This piece is the middle of a servo motor's body. It grips the stator core, carries its heat away and bears the power socket; 20,000 a year.

Datum: front joint, z = 0; y points to the socket.
- In front: a sealed spigot, 55.97 mm, 2.9 long.
- Core: steel, 56.08 mm, z = 7.7 to 31.5. It must stay tight at 100 °C against 1.9 N m. Behind it lies a 52.1 mm circuit board.
- Behind: joint at z = 39.5, bore 56 mm, O-ring 54 × 1.
- Four M3 tie screws at (16.5, 26.5) and every 90° on, up to 1.8 kN each.
- Socket on a flat at y = 30: M2 screws at x = −16.2 and 4.4, z = 32.9. Leads enter through a 5 × 11 grommet at x = −4.1, z = 35.2. An M2.5 earth screw at x = −10.9, z = 27.2 holds a tag 4.8 mm wide that reaches 8.75 mm rearward.

Keep 9 mm circles free at (±24.75, ±24.75) for mounting screws, and stay inside a 62 mm square. Damp workshop air.

The outside and the tie screws' holes are the same from end to end, so the frame is sawn from a 6063-T6 extrusion and turned at both ends. It needs no draft, which would eat into walls of 2 mm.

The section is a 60 mm square with its corners cut back to 20 mm from the axis, which clears the mounting screws. The 3.4 mm screw holes keep 1.5 mm of metal to the bore.

The 56 mm bore is shrunk over the core: 0.08 mm tight, and 0.03 at 100 °C. The mean hoop stress is at most 0.08 / 56 × 69,000 = 99 MPa. A step to 52.5 mm at z = 31.5 stops the core and clears the board.

The rear spigot is 55.97 mm with an O-ring groove. On top, a slot takes the grommet, and a groove 0.4 mm deep keeps the earth tag from turning. The outside is painted, but the earth's groove and thread stay bare.

The model, in CadQuery:

```python
"""Stator frame."""

import math
import cadquery as cq

SIDE = 60
MOUNT_PCD = 70
RELIEF = 20  # from the axis to the walls of the corner reliefs
MOUNT_AT = MOUNT_PCD / 2 * math.cos(math.radians(45))
RELIEF_R = MOUNT_AT - RELIEF
EDGE_R = 1.5
FRAME_AT = 8.5
HOUSING_AT = 48
TIE_AT = (16.5, 26.5)  # one tie screw beside each relief, in a pinwheel
LEAD_IN = 0.4
THREADS = {2: (0.4, 1.6, 2.4), 2.5: (0.45, 2.05, 2.9), 3: (0.5, 2.5, 3.4), 4: (0.7, 3.3, 4.5)}
DRILL_POINT = 140
BORE_D = 56
SPIGOT_D, SPIGOT_LONG = 55.97, 2.9
SEAL_ROOT, SEAL_WIDE, SEAL_FROM = 54.4, 1.3, 0.7
LAMINATIONS = 68
LAMINATION_T = 0.35
CORE_AT, CORE_LONG = 16.2, LAMINATIONS * LAMINATION_T
CORE_END = CORE_AT + CORE_LONG
FRAME_HOLE = 52.5
POWER_PITCH = 3.6  # of the power socket's pins, which leaves 2.6 between them
POWER = dict(
    at=(39.3, -5.9, SIDE / 2), fixing=[(2.1, -10.3), (2.1, 10.3)],
    pins=[(3.9, POWER_PITCH * k) for k in (-0.5, 0.5, 1.5, -1.5)])  # U, V, W, earth
FRAME_WINDOW = (4.4, POWER_PITCH / 2, 5, 11)  # behind and beside the power socket's middle, length, width
EARTH_AT = (-3.6, -5)  # under the power socket
WINDOW_DEEP, SOCKET_THREAD_DEEP, EARTH_THREAD_DEEP = 8, 5.2, 5.8
TAG_RING = 4.8
TAG_SUNK = 0.4
TAG_REACH, TAG_GROOVE = POWER["pins"][3][0] - EARTH_AT[0], TAG_RING + 0.1


def pinwheel(point):
    x, y = point
    return [(x, y), (-y, x), (-x, -y), (y, -x)]


def lean(high, degrees):
    return high * math.tan(math.radians(degrees))


def top_face(connector, seam):
    """The connector's seat, in the piece that starts at that seam."""
    station, across, high = connector["at"]
    return cq.Plane(origin=(across, high, station - seam), xDir=(0, 0, 1), normal=(0, 1, 0))


def turned(points):
    """A round piece, from half of its section as (radius, z)."""
    return cq.Workplane("XZ").polyline(points).close().revolve(360, (0, 0, 0), (0, 1, 0))


def spigot_points(shoulder):
    """From the shoulder to the end of a spigot with its O-ring groove."""
    r, root, groove, end = SPIGOT_D / 2, SEAL_ROOT / 2, shoulder + SEAL_FROM, shoulder + SPIGOT_LONG
    return [(r, shoulder), (r, groove), (root, groove), (root, groove + SEAL_WIDE), (r, groove + SEAL_WIDE), (r, end - LEAD_IN), (r - LEAD_IN, end)]


def drill_depth(size, deep):
    return deep + 3 * THREADS[size][0]


def tapped_hole(size, deep):
    """A blind tapped hole, from z = 0 down."""
    r, drilled = THREADS[size][1] / 2, drill_depth(size, deep)
    return turned([(0, 0), (size / 2, 0), (size / 2, -deep), (r, -deep), (r, -drilled), (0, -drilled - lean(r, 90 - DRILL_POINT / 2))])


body, seat, bore = HOUSING_AT - FRAME_AT, CORE_END - FRAME_AT, BORE_D / 2
behind, beside, long, wide = FRAME_WINDOW
top = top_face(POWER, FRAME_AT)

# The square with its four relieved corners
frame = (
    cq.Workplane("XY")
    .rect(SIDE, 2 * RELIEF)
    .extrude(body)
    .union(cq.Workplane("XY").rect(2 * RELIEF, SIDE).extrude(body))
    .edges("|Z exc (<X or >X or <Y or >Y)")
    .fillet(RELIEF_R)
    .edges("|Z and (<X or >X or <Y or >Y)")
    .fillet(EDGE_R)
)

frame = (
    frame
    .union(turned([(0, body), *spigot_points(body), (0, body + SPIGOT_LONG)]))
    .cut(cq.Workplane("XY").circle(FRAME_HOLE / 2).extrude(body + SPIGOT_LONG))
    .cut(turned([(0, 0), (bore + LEAD_IN, 0), (bore, LEAD_IN), (bore, seat), (0, seat)]))
    .cut(cq.Workplane("XY").pushPoints(pinwheel(TIE_AT)).circle(THREADS[3][2] / 2).extrude(body))
)

# for the leads
frame = frame.cut(
    cq.Workplane(top).center(behind, beside).slot2D(wide, long, 90).extrude(-WINDOW_DEEP)
)

# for the earth tag
frame = frame.cut(
    cq.Workplane(top)
    .center(EARTH_AT[0] + TAG_REACH / 2, EARTH_AT[1])
    .slot2D(TAG_REACH + TAG_GROOVE, TAG_GROOVE)
    .extrude(-TAG_SUNK)
)

socket_thread = tapped_hole(2, SOCKET_THREAD_DEEP).val()
for x, y in POWER["fixing"]:
    frame = frame.cut(cq.Workplane(obj=socket_thread.moved(cq.Location(top) * cq.Location((x, y, 0)))))

earth_thread = tapped_hole(2.5, EARTH_THREAD_DEEP).val()
frame = frame.cut(cq.Workplane(obj=earth_thread.moved(cq.Location(top) * cq.Location((*EARTH_AT, 0)))))

result = frame
```
